A spring-driven crank ends in two pins, and its torque has to go on to a sleeve in line with its axis. This part is the link.

Datum: the crank's axis, at the inner face of the box's back; Z toward the sleeve.
- Pins at 8.5 mm radius, opposite each other: 4.98 mm across at Z 11, tapering to 4.91 mm at their tips, Z 15. Their distance may scatter by 0.1 mm.
- Below Z 10.75, spring guides swing past the axis; keep out.
- Springs beside it come within 5 mm of each pin's centre, up to Z 18.5.
- The sleeve begins at Z 17.8. It has a square bore with 1.2 mm corners, 8.75 mm at its mouth and tapering to 8.62 mm at its end, Z 25.5, with flats parallel to the line through the pins.
- Torque: 5.3 N m from the springs, with short shocks estimated at 25 N m.
- It is pushed on by hand and held by its neighbours.
- 10,000 throws; 20,000 a year.

Drafted holes that match the tapered pins, and a square in line with them, suit a zinc die casting with no machining.

The arm is 5.5 mm thick and rounded to 4.5 mm about each pin, which leaves the springs 0.5 mm. The holes are blind, 4 mm deep, and taper as the pins do, so the play stays near 0.03 mm on each side, 0.06 mm in all, all the way. One is stretched by 0.2 mm along the line between the pins. It takes up the scatter of their distance but adds no slack to the drive.

The square is 8.7 mm at the arm, with 1.2 mm corners, and tapers to 8.54 mm at its end. So it fills the sleeve's bore all the way, with about 0.04 mm of play on each side. In torsion it sees 5300 / (0.208 × 8.7³) = 39 MPa from the springs. A 25 N m shock means about 183 MPa, before counting the bore through its middle that keeps the casting's walls even. That is close to what zinc bears, so this square is the weak spot, and an endurance test must prove it.

The model, in CadQuery:

```python
"""Crank cheek. Drawn at dead centre, with Z 0 lying 4 mm behind the inner face of the box's back. It joins the tips of the crank pins to the sleeve, and leaves the middle free for the springs"""

import cadquery as cq

DRAFT = 0.5
CRANK_R = 8.5
CRANK_W = 9
PIN_D = 5
PIN_TOP = 19
CHEEK_Z, CHEEK_TOP, CHEEK_SLOT, STUB, STUB_TOP = 15, 20.5, 0.2, 8.7, 29.5

cheek = (
    cq.Workplane("XY", origin=(0, 0, CHEEK_Z))
    .slot2D(2 * CRANK_R + CRANK_W, CRANK_W, 90)
    .extrude(CHEEK_TOP - CHEEK_Z, taper=1)
)
stub = (
    cq.Workplane("XY", origin=(0, 0, CHEEK_TOP))
    .placeSketch(cq.Sketch().rect(STUB, STUB).vertices().fillet(1.2))
    .extrude(STUB_TOP - CHEEK_TOP, taper=DRAFT)
)

# one hole is a slot, which takes up the scatter of the pins' distance
pin_hole = (
    cq.Workplane("XY", origin=(0, CRANK_R, CHEEK_Z))
    .circle(PIN_D / 2 + 0.02)
    .extrude(PIN_TOP - CHEEK_Z, taper=DRAFT)
)
pin_slot = (
    cq.Workplane("XY", origin=(0, -CRANK_R, CHEEK_Z))
    .slot2D(CHEEK_SLOT + PIN_D + 0.04, PIN_D + 0.04, 90)
    .extrude(PIN_TOP - CHEEK_Z, taper=DRAFT)
)
bore = (
    cq.Workplane("XY", origin=(0, 0, CHEEK_Z))
    .circle(2.1)
    .extrude(STUB_TOP - CHEEK_Z, taper=1.5)
)

result = cheek.union(stub).cut(pin_hole).cut(pin_slot).cut(bore)
```
